- Half-round guard over a wire saw's upper wheel. Two of them, one behind the other, make the hood's frame.
- Datum: hood centre, x to the right, z up. A radius of 185 mm stays free for the wheel; the column comes up from below.
- Each carries four rollers that fend off a straying wire, on M8 screws at radius 255 mm, at 20°, 68°, 112° and 160° from the x axis.
- Two cross plates, 84 mm wide and 8 mm thick, join the pair at 45° and 135°, their middles at radius 311 mm.
- Two upright cheeks, 8 mm thick at x = ±140, butt against the rear one up to z = 195.
- Load: 1.6 kN from the wire on any roller.
- The cross plates and cheeks are S355, the rollers acetal. Slurry. 20 a year.

One flat outline can serve front and rear, so I keep it symmetrical and laser-cut it from 8 mm S355. The inside is a half circle of 190 mm radius, open below for the column.

The band is 60 mm wide or more, but for about 40 mm at the lugs' roots. That puts steel round all four roller holes and gives each cheek about 67 mm of seam. The holes are tapped M8 through the full 8 mm.

At 45° and 135° a lug, 100 mm wide, reaches out to a radius of 325 mm. It extends 8 mm past each edge of the cross plate and 10 mm beyond its outer face, as a land for the fillet weld.

Each lug's root also has a 36 mm hole. Overall the ring measures about 530 x 265 mm. It is flat, without bends, and is painted after welding.

The part in build123d (millimetres):

```python
"""Hood ring, drawn lying flat: from the hood's centre, x is the brief's x and y is its z. The plate's middle plane is z = 0."""

import math
from collections import namedtuple
from build123d import *

WEB = 8  # the plate's thickness
HOOD_R = 190
HOOD_LUG_R, HOOD_LUG_W, HOOD_ROLLER_R, HOOD_ROLLER_ANGLES = 325, 100, 255, (20, 68, 112, 160)


def polar(r, angle, centre=(0, 0)):
    return centre[0] + r * math.cos(math.radians(angle)), centre[1] + r * math.sin(math.radians(angle))


def turn(point, angle, centre=(0, 0)):
    """A point of a frame that lies at centre and is turned by angle."""
    return polar(point[1], angle + 90, polar(point[0], angle, centre))


def heading(a, b):
    return math.degrees(math.atan2(b[1] - a[1], b[0] - a[0]))


def across(points):
    """The right half of an outline, from below, and its mirror image."""
    return [*points, *[(-p[0], *p[1:]) for p in reversed(points)]]


Round = namedtuple("Round", "x y r")  # a circle that an outline wraps; r is negative where it is hollow


def tangent(a, b):
    """The ends of the straight from one corner or Round to the next, anticlockwise."""
    ra, rb = (n.r if isinstance(n, Round) else 0 for n in (a, b))
    way = heading(a, b) - math.degrees(math.asin((rb - ra) / math.dist(a[:2], b[:2])))
    return polar(ra, way - 90, a), polar(rb, way - 90, b)


def outline(*nodes):
    """A face through corners (x, y), filleted corners (x, y, radius) and Rounds, anticlockwise."""
    straights = [tangent(a, b) for a, b in zip(nodes, nodes[1:] + nodes[:1])]
    turns = []
    for node, before, after in zip(nodes, straights[-1:] + straights, straights):
        way_in, swing = heading(*before), (heading(*after) - heading(*before) + 180) % 360 - 180
        if isinstance(node, Round):
            swing = swing % math.copysign(360, node.r)
            turns.append((before[1], polar(node.r, way_in + swing / 2 - 90, node), after[0]))
        elif len(node) == 3:
            r, back = math.copysign(node[2], swing), node[2] * math.tan(math.radians(abs(swing) / 2))
            start = polar(-back, way_in, node)
            turns.append((start, polar(r, way_in + swing / 2 - 90, polar(r, way_in + 90, start)), polar(back, way_in + swing, node)))
        else:
            turns.append((node,))
    with BuildSketch(mode=Mode.PRIVATE) as face:
        with BuildLine():
            for here, following in zip(turns, turns[1:] + turns[:1]):
                if len(here) == 3:
                    ThreePointArc(*here)
                if math.dist(here[-1], following[0]) > 1e-6:
                    Line(here[-1], following[0])
        make_face()
    return face.sketch


def plate(t, profile, holes=None, windows=()):
    """A flat plate about its middle plane; holes is {diameter: [centres]}."""
    with BuildPart() as part:
        with BuildSketch():
            add(profile)
            for window in windows:
                add(window, mode=Mode.SUBTRACT)
            for d, centres in (holes or {}).items():
                with Locations(*centres):
                    Circle(d / 2, mode=Mode.SUBTRACT)
        extrude(amount=t / 2, both=True)
    return part.part


HOOD_ROLLERS = [polar(HOOD_ROLLER_R, angle) for angle in HOOD_ROLLER_ANGLES]

lug = [turn(at, 45) for at in ((228, -HOOD_LUG_W / 2), (HOOD_LUG_R, -HOOD_LUG_W / 2), (HOOD_LUG_R, HOOD_LUG_W / 2), (228, HOOD_LUG_W / 2))]
profile = outline(*across([(250, 0), (262, 30), (256, 100, 20), *lug, (112, 252, 15)]))

result = plate(WEB, profile, {2 * HOOD_R: [(0, 0)], 36: across([polar(248, 45)]), 8: HOOD_ROLLERS})
```
